A spinning cage is pushed over a shaft and held from its free end. This hub centres that end and takes the holding screw. 60 are needed a year.

Distances are from the outer face of the cage's end ring, inward.

- The ring has a 120 mm bore. A 4 mm cover lies on its outer face, with a 70.3 mm hole and six 6.6 mm holes on a 100 mm circle; M6 screws join it to the hub.
- The shaft is 39.96 mm across and ends at 42 mm, with an M12 thread in its end.
- An M12 × 35 socket screw, head 18 mm across, pulls the cage against the shaft's end. The shaft's thread is 29 mm deep.
- The hub carries about 300 N radially at up to 771 rpm. The other end takes the torque.
- The cage must come off in the field, among dust and leaves.

Every surface that matters is round and on one axis, so I turn the hub from C45 bar in two chuckings.

The shaft enters a 40 mm bore, 33 mm long, with 0.04 mm of play: close enough to centre the cage, loose enough to pull off by hand. It stops against a 10 mm web with a 13.5 mm hole. The M12 screw bears on the web's other side and has 25 mm left for the shaft's thread. A 32 mm recess leads to its head, which so lies deep inside, away from leaves.

The 119.9 mm flange has 0.1 mm of play in the ring, so the cage's two hubs can line up on the shaft. It is 10 mm thick and has six M6 threads. A 70 mm step centres the cover. No keyway is needed, since the torque enters at the other end. A 50 mm nose stands 26 mm out.

CAD program (FreeCAD, mm):

```python
"""Nose hub. z = 0 is the outer face of the cage's end ring, and z runs outward: what lies inward of that face has a negative z."""

import math
import FreeCAD as App
import Part
from FreeCAD import Vector

Z = Vector(0, 0, 1)
CLEAR = {3: 3.4, 4: 4.5, 6: 6.6, 8: 9, 10: 11, 12: 13.5, 14: 15.5}  # ISO 273 clearance holes
COVER_T = 4
HUB_SCREW_R = 50
HUB_FLANGE = 120
HUB_PILOT = 70
NOSE_L = 26
NOSE_D = 50
NOSE_BORE = 32
NOSE_RECESS = 32
NOSE_WEB = 10
SHAFT_D = 40


def polar(radius, degrees):
    return Vector(radius * math.cos(math.radians(degrees)), radius * math.sin(math.radians(degrees)), 0)


def ring_of(radius, count=6, start=30):
    return [polar(radius, start + 360 * k / count) for k in range(count)]


def chamfered(points):
    """(r, z) or (r, z, chamfer) corners of a turned profile, with the chamfers cut."""
    corners = [Vector(point[0], 0, point[1]) for point in points]
    out = []
    for k, point in enumerate(points):
        here = corners[k]
        if len(point) > 2:
            for n in (k - 1, (k + 1) % len(points)):
                out.append(here + (corners[n] - here).normalize() * point[2])
        else:
            out.append(here)
    return out


def turned(points):
    """A solid of revolution about z."""
    profile = chamfered(points)
    face = Part.Face(Part.makePolygon(profile + profile[:1]))
    return face.revolve(Vector(0, 0, 0), Z, 360)


def bores(points, way, d, depth=20):
    """Cylinders to subtract: one through each point, along way."""
    return [Part.makeCylinder(d / 2, depth, p - way * (depth / 2), way) for p in points]


HUB_FLANGE_R = HUB_FLANGE / 2 - 0.05  # its play in the end ring lets the two hubs line up on the shaft
NOSE_SEAT = -NOSE_RECESS - NOSE_WEB
NOSE_HUB = [(26, -75, 1), (26, -10), (HUB_FLANGE_R, -10, 1), (HUB_FLANGE_R, 0, 1), (HUB_PILOT / 2, 0), (HUB_PILOT / 2, COVER_T + 2, 1), (NOSE_D / 2, COVER_T + 2), (NOSE_D / 2, NOSE_L, 2),
            (NOSE_BORE / 2, NOSE_L, 1), (NOSE_BORE / 2, -NOSE_RECESS), (CLEAR[12] / 2, -NOSE_RECESS), (CLEAR[12] / 2, NOSE_SEAT), (SHAFT_D / 2, NOSE_SEAT), (SHAFT_D / 2, -75, 1)]

hub = turned(NOSE_HUB)
hub = hub.cut(bores(ring_of(HUB_SCREW_R), Z, 6, 30))

result = hub
Part.show(result)
```
